Datum: the pipe's axis and the valve's middle plane; x across, y up, z away from the middle plane.

- One of four legs that hold a valve's screw drive above its body.
- Below: an M16 bolt at x 132, y 138, through a boss 30 mm across whose face is at z 15. The body's chest reaches x 112 and stands higher than the boss.
- Above: the underside of a steel plate at y 494, reaching x 156 and z 56. The joint must be permanent.
- Lockout tabs, 24 mm high, lie against the leg's face at z 15, centred at y 197 and 392, and reach out to x 139.
- Screw thrust: 17 kN up or down, shared by four legs. The operator also pushes sideways with 300 N at the wheel.
- Outdoors, wet. 1,200 of this hand a year.

Direct load is small: 4.25 kN on about 210 mm² beside the bolt hole is 20 MPa. Stiffness decides the section. A 41 × 5 mm flat has only 427 mm⁴ against sway along the pipe; bent into an angle with two 41 mm wings, the same thickness has over a hundred times as much.

One wing lies flat on the boss, from x 115 to 156, at least 3 mm clear of the body's chest. The other runs outward along z to the plate's edge at 56 mm. The bolt hole, 17 mm for M16, is 19 mm from the outer wing's inner face, which leaves room for a 24 mm nut.

The leg is 376 mm long, from y 118 to the plate. Its outer wing slopes back at the foot to 14 mm, and the inner corner is cut off.

S355 welds well and matches the plate, whose end moment the leg must hold. The blank is laser cut, bent with a 7.5 mm inner radius and drilled, then welded and painted.

The model, in CadQuery:

```python
"""Right leg. A bent angle: x runs outward from its inner edge, y up from its foot, z away from the body."""

import cadquery as cq

BORE_Z = 200  # the pipe's axis; BORE_Z, PLATE_Z and LEG_Z are heights above the floor
PLATE_Z = 694  # underside of the yoke's top plate
BOLT_X, BOLT_Y, BOLT_HOLE = 132, 138, 17
LEG_X, LEG_W, LEG_T, LEG_R, LEG_Z = 115, 41, 5, 7.5, 318
LEG_CORNER, LEG_TOE, LEG_SLOPE = 13, 14, 39

length = PLATE_Z - LEG_Z
inner = LEG_W - LEG_T
leg = (
    cq.Workplane("XZ")
    .polyline([(0, 0), (LEG_W, 0), (LEG_W, LEG_W), (inner, LEG_W), (inner, LEG_T), (0, LEG_T)])
    .close()
    .extrude(-length)
    .edges(cq.selectors.NearestToPointSelector((LEG_W, length / 2, 0)))
    .fillet(LEG_R + LEG_T)
    .edges(cq.selectors.NearestToPointSelector((inner, length / 2, LEG_T)))
    .fillet(LEG_R)
)
leg = leg.edges("|Z and <X and <Y").chamfer(LEG_CORNER)

toe = (
    cq.Workplane("YZ")
    .polyline([(0, LEG_TOE), (LEG_SLOPE, LEG_W), (0, LEG_W)])
    .close()
    .extrude(LEG_W)
)
bolt_hole = (
    cq.Workplane("XY")
    .moveTo(BOLT_X - LEG_X, BORE_Z + BOLT_Y - LEG_Z)
    .circle(BOLT_HOLE / 2)
    .extrude(LEG_T)
)

result = leg.cut(toe).cut(bolt_hole)
```
